- Covers the screw heads in the middle of a robot's tool flange, so that dirt doesn't collect round them when tools are changed.
- The flange has a round recess, 125 mm across and 13 mm deep. Twelve screw pockets and a dowel hole open in its floor, and the heads lie below the floor.
- In the centre of the floor is an M4 thread. Its button-head screw stands 2.2 mm high.
- The tool's spigot fits the same recess and needs 8 mm of free depth.
- No load. The flange turns both ways and hangs at any angle.
- 200 a year; it comes off whenever the screws are checked.

Depth is the only tight point. Of the 13 mm, the spigot takes 8 and the screw's head 2.2, which leaves 2.8 for the cover. Sheet of 2 mm fits with 0.8 mm to spare and stays flat under one screw.

The disc is 124 mm across, half a millimetre clear of the recess all round. It drops in without touching the bore that centres the tool, yet it still covers every pocket. One 4.5 mm hole in the middle takes the M4 screw, so a fitter has the cover off in seconds.

It carries nothing, so mild steel is enough. It is cut by laser and painted against rust.

CAD program (build123d, mm):

```python
"""Flange disc."""

import math
from collections import namedtuple
from types import SimpleNamespace as Sizes
from build123d import *

LEAD = 1
CLEAR = {3: 3.4, 4: 4.5, 5: 5.5, 6: 6.6, 8: 9, 10: 11, 12: 13.5, 16: 17.5}
FLANGE = Sizes(d=250, thick=22, pcd=200, pilot=125, recess=13, disc=2, dowel=12, hub=180, lip=3)  # ISO 9409-1-200-12-M16
Z = Vector(0, 0, 1)
CUT = Mode.SUBTRACT
Boss = namedtuple("Boss", "name planes d depth around")
Flat = namedtuple("Flat", "name planes length width depth core", defaults=(0,))
Holes = namedtuple("Holes", "name planes d depth tap thread pitch reamed", defaults=(0, 0, 0, False))
FLAT_CORNER, DRILL_POINT = 10, math.tan(math.radians(31))


def oblong(u0, u1, v0, v1, radius=0):
    return [(u0, v0, radius), (u1, v0, radius), (u1, v1, radius), (u0, v1, radius)]


def centred(length, width, radius=0):
    return oblong(-length / 2, length / 2, -width / 2, width / 2, radius)


def outline(points, plane=Plane.XY):
    """A sketch through corners (u, v) or (u, v, radius); a negative radius is a chamfer with legs of that length."""
    spots_, bends = [Vector(*p[:2]) for p in points], []
    for k, (here, point) in enumerate(zip(spots_, points)):
        back, ahead = (spots_[k - 1] - here).normalized(), (spots_[(k + 1) % len(points)] - here).normalized()
        radius, half = point[2] if len(point) > 2 else 0, math.radians(back.get_angle(ahead)) / 2
        leg = radius / math.tan(half) if radius > 0 else -radius
        crown = [here + (back + ahead).normalized() * (radius / math.sin(half) - radius)] if radius > 0 else []
        bends.append((here + back * leg, *crown, here + ahead * leg) if radius else (here,))
    edges = []
    for bend, following in zip(bends, bends[1:] + bends[:1]):
        edges += [(Edge.make_three_point_arc if len(bend) == 3 else Edge.make_line)(*bend)] if len(bend) > 1 else []
        edges += [Edge.make_line(bend[-1], following[0])] if (bend[-1] - following[0]).length > 1e-6 else []
    return Face(Wire(edges)).moved(plane.location)


def eased(solid, edges, radius):
    """Rounds edges, or chamfers them if the radius is negative."""
    return solid.fillet(radius, edges) if radius > 0 else solid.chamfer(-radius, None, edges)


def slab(sketch, plane, start, end, edge=0, mode=Mode.ADD):
    """Extrudes corners, or a flat sketch, between two heights over a plane; edge eases both rims."""
    face = outline(sketch) if isinstance(sketch, list) else sketch
    solid = extrude(face, end - start, dir=Z, mode=Mode.PRIVATE).solid()
    if edge:
        solid = eased(solid, [e for e in solid.edges() if e.bounding_box().size.Z < 1e-3], edge)
    add(solid.moved(plane.offset(start).location), mode=mode)


def machine(features):
    """Cuts seats, flats and holes."""
    tools = []
    for f in features:
        if isinstance(f, Flat):
            tool = Solid.extrude(outline(centred(f.length, f.width, FLAT_CORNER)), Z * f.depth)
        else:
            r = f.d / 2
            if isinstance(f, Holes):
                wall = [(f.tap / 2, 0), (f.tap / 2, -f.thread), (r, -f.thread)] if f.tap else [(r, 0)]
                profile = [(0, 0), *wall, (r, -f.depth), (0, -f.depth - r * DRILL_POINT)]
            elif isinstance(f, Boss):
                profile = [(r, 0), (f.around / 2, 0), (f.around / 2, f.depth), (r - LEAD, f.depth), (r, f.depth - LEAD)]
            elif f.mouth:
                profile = [(0, 0), (r, 0), (r, f.mouth - LEAD), (r + LEAD, f.mouth), (0, f.mouth)]
            else:
                profile = [(0, 0), (r, 0), (r, f.depth), (0, f.depth)]
            tool = Solid.revolve(outline(profile, Plane.XZ), 360, Axis.Z)
        tools += [tool.moved(plane.location) for plane in f.planes]
    if tools:
        add(tools, mode=CUT, clean=False)


def pierced(face, holes=(), windows=()):
    """A flat outline with round holes (d, places) and windows."""
    rounds = [Wire.make_circle(d / 2, Plane((u, v, 0))) for d, places in holes for u, v in places]
    return Face(face.outer_wire(), [*rounds, *(window.outer_wire() for window in windows)])


def washer_flat(d, m):
    return pierced(Face(Wire.make_circle(d / 2)), [(CLEAR[m], [(0, 0)])])


flat = washer_flat(FLANGE.pilot - 1, 4)
thickness = FLANGE.disc
cuts = ()
tick = None

with BuildPart() as part:
    slab(flat, Plane.XY, 0, thickness)
    machine(cuts)
    if tick:
        (u0, v0), (u1, v1) = tick
        slab(oblong(u0 - 0.1, u1 + 0.1, v0 - 0.1, v1 + 0.1), Plane.XY, thickness - 0.3, thickness, mode=CUT)

result = part.part
```
